Design the post that carries a patrol robot's torso above its electronics platform; four per robot, 800 a year. With the platform's top face as zero, the torso's floor rests at 104 mm and is clamped by an M6 bolt that runs up through platform and post. That floor is 3 mm of 5052-H32 aluminium, with an 8.75 mm hole over each post for the self-clinching nut that takes the bolt. The platform is 5 mm thick and has a 10 mm hole for each post. A thin plastic cover lies between: its underside must be held at 98 mm, it is 3 mm thick there, and it has a 15 mm hole round each post. The torso mustn't squeeze that cover. Each post takes up to 220 N up or down when someone leans on the robot's head, besides the bolt's own tension, and stands in a dry, sealed space.

The post has to hold two things at two heights: the torso firmly, the cover loosely. A stepped round bar does that. The body is 20 mm in diameter up to 98 mm, where its shoulder supports the cover; a 14 mm head goes on through the cover's hole to 104 mm and carries the torso. That leaves 3 mm above the cover, so the bolt's tension never reaches the plastic.

Tension from the bolt, not the 220 N, sets the section. An M6 tightened to 10 N m pulls about 8.3 kN. The head's chamfered end is 13 mm outside and meets the torso's floor only beyond the 8.75 mm nut hole, so that is 8,300 / 73 = 114 MPa: about two fifths of the yield of 6061-T6, and three fifths of that of the softer floor.

Below, a 9.8 mm spigot locates the post in the platform. It is 4 mm long in a 5 mm plate, so the bolt clamps the plate against the shoulder and doesn't bottom on the spigot. Bright 20 mm bar needs no turning on its main diameter; the long bore is drilled from both ends.

The part in build123d (millimetres):

```python
"""Waist pillar. The torso is bolted down on its head, and the waist cover lies on its shoulder."""

from build123d import *

CLEAR = {3: 3.4, 4: 4.5, 5: 5.5, 6: 6.6, 8: 9, 10: 11}  # clearance holes, ISO 273 medium
WAIST_Z, WAIST_WALL = 622, 3
WAIST = [(0, 572, 466, 52), (46, 567, 461, 50), (81, 444, 340, 28), (112, 440, 336, 26)]  # height, length, width, corner
WAIST_TOP = WAIST_Z + WAIST[-1][0]
PLATE_Z = 628
PLATE_T = 5
TORSO_GAP = 3
PLATE_TOP = PLATE_Z + PLATE_T
PILLAR_D, PILLAR_HEAD, PILLAR_FOOT, PILLAR_FOOT_L = 20, 14, 10, 4
TORSO_FLOOR_T = 3
TORSO_Z = WAIST_TOP + TORSO_GAP + TORSO_FLOOR_T


def outline(points, radii=0, plane=Plane.XY):
    """A face through the points, with a radius at each corner."""
    radii = radii if isinstance(radii, list) else [radii] * len(points)
    with BuildSketch() as face:
        with BuildLine():
            Polyline(*points, close=True)
        make_face()
        for point, radius in zip(points, radii):
            if radius:
                fillet(face.vertices().sort_by_distance((*point, 0))[0], radius)
    return plane * face.sketch


def section(points):
    """Half the section of a turned piece, from (diameter, z)."""
    return outline([(d / 2, z) for d, z in points], 0, Plane.XZ)


PILLAR_L, PILLAR_SHOULDER = TORSO_Z - TORSO_FLOOR_T - PLATE_TOP, WAIST_TOP - WAIST_WALL - PLATE_TOP
PILLAR_UPPER = [(PILLAR_HEAD - 1, PILLAR_L), (PILLAR_HEAD, PILLAR_L - 0.5), (PILLAR_HEAD, PILLAR_SHOULDER), (PILLAR_D, PILLAR_SHOULDER)]
PILLAR_LOWER = [(PILLAR_FOOT - 1.2, -PILLAR_FOOT_L), (PILLAR_FOOT - 0.2, 0.5 - PILLAR_FOOT_L), (PILLAR_FOOT - 0.2, 0), (PILLAR_D, 0)]

with BuildPart() as pillar:
    revolve(section([(0, PILLAR_L), *PILLAR_UPPER, *PILLAR_LOWER[::-1], (0, -PILLAR_FOOT_L)]))
    Hole(CLEAR[6] / 2)

result = pillar.part
```
